A servo tilts a robot's neck by pushing, through a short rod, on a crank pin that stands out of the neck's pivot block. This is that pin.

- An M5 stud stands 7.5 mm out of the block's flat face.
- The rod's eye, 3 mm thick, runs on the pin's far end, 20 mm from the block. An M3 screw holds it and reaches 4.9 mm into the pin.
- At stall the rod pushes crosswise with 360 N, 21.5 mm from the block.
- The pin must stay within a 12 mm circle, since the chest's edge passes close by.
- It must be possible to tighten it with an ordinary spanner.
- Four a year.

Hexagon bar answers the spanner at once: sawn to 20 mm and tapped at both ends, it needs no turning. The size is 8 mm across flats, or 9.2 over the corners, inside the 12 mm circle.

The weakest section is at the foot, where the M5 thread hollows it. There 360 N × 21.5 mm = 7.7 Nm on about 46 mm³ gives some 170 MPa. Stainless 303 yields at about 240, so it stands a stalled servo with a modest margin, and it cuts clean small threads.

The M5 thread is 8.5 mm deep, so the pin seats on the block before the stud bottoms. The M3 thread is 6 mm deep for the same reason. Between them 5.5 mm stays solid.

The model, in CadQuery:

```python
"""Post."""

import math
import cadquery as cq

POST_FLATS = 8
POST_LENGTH = 20
POST_THREADS = ((5, 8.5), (3, 6))


def polar(r, degrees):
    return r * math.cos(math.radians(degrees)), r * math.sin(math.radians(degrees))


def hexagon(flats):
    return [polar(flats / math.sqrt(3), 60 * k) for k in range(6)]


(bottom_d, bottom_deep), (top_d, top_deep) = POST_THREADS

result = (
    cq.Workplane("XY")
    .polyline(hexagon(POST_FLATS))
    .close()
    .extrude(POST_LENGTH)
    .faces("<Z")
    .workplane(origin=(0, 0, 0))
    .hole(bottom_d, bottom_deep)
    .faces(">Z")
    .workplane(origin=(0, 0, POST_LENGTH))
    .hole(top_d, top_deep)
)
```
